A wheeled base carries an inclined conveyor tube. This member joins the base's two side rails and holds the tube's foot.

- Side rails: 40 mm square, converging towards the rear at 6.3° each to the machine's centre line. Their inner faces are 377 mm apart, measured along this member's centre line.
- Its top must be level with theirs.
- Two upright lugs, 6 mm thick and 30 mm long in the direction of travel, are welded on its top, 40.6 mm either side of the middle.
- Load: up to 1.3 kN down, shared by the lugs.
- Wet floors and hot washing; no water may collect inside.
- 120 a year.

The member has to bridge 377 mm, match 40 mm rails and offer a flat seat for 30 mm lugs. I use 40 x 40 x 3 square tube in 304 stainless. With 4 mm outer corners its top has a 32 mm flat, just enough for the lugs.

Each lug brings 650 N about 148 mm from the nearer end. That gives 96 N·m, and with a section modulus of about 4,900 mm³ the stress is 20 MPa. Stock size decides the section here, not strength.

The tube is sawn to 377.1 mm on its centre line, with both ends mitred at 6.3° in opposite directions so that they lie flat on the converging rails. Welded all round, the rails close the ends and keep water out. It needs no holes. Pickling takes the heat tint off the welds, and passivating then restores the surface.

CAD program (CadQuery, mm):

```python
"""Cross rail. The origin is on its centre line at one end, not at its middle; x runs along it, +y points to the machine's front and z up."""

from math import atan2, cos, degrees, radians, tan
import cadquery as cq

RAIL = 40
REAR_X, CROSS_X, FRONT_X = 20, 458, 1100
REAR_W, FRONT_W = 320, 560
SPLAY = degrees(atan2((FRONT_W - REAR_W) / 2, FRONT_X - REAR_X))
CROSS_W = REAR_W + 2 * (CROSS_X - REAR_X) * tan(radians(SPLAY)) - RAIL / cos(radians(SPLAY))
WALL, INNER_R = 3, 1
CROSS_RAIL = (RAIL, CROSS_W, -SPLAY, SPLAY)


def square_bar(size, length, radius):
    return cq.Workplane("YZ").rect(size, size).extrude(length).edges("|X").fillet(radius)


def square_tube(size, length, start, end):
    stock = length + 2 * size
    tube = (
        square_bar(size, stock, WALL + INNER_R)
        .cut(square_bar(size - 2 * WALL, stock, INNER_R))
        .translate((-size, 0, 0))
    )
    start_x, end_x = size * tan(radians(start)), size * tan(radians(end))
    mitred = (
        cq.Workplane("XY")
        .polyline([
            (-start_x, -size),
            (length - end_x, -size),
            (length + end_x, size),
            (start_x, size),
        ])
        .close()
        .extrude(size, both=True)
    )
    return tube.intersect(mitred)


result = square_tube(*CROSS_RAIL)
```
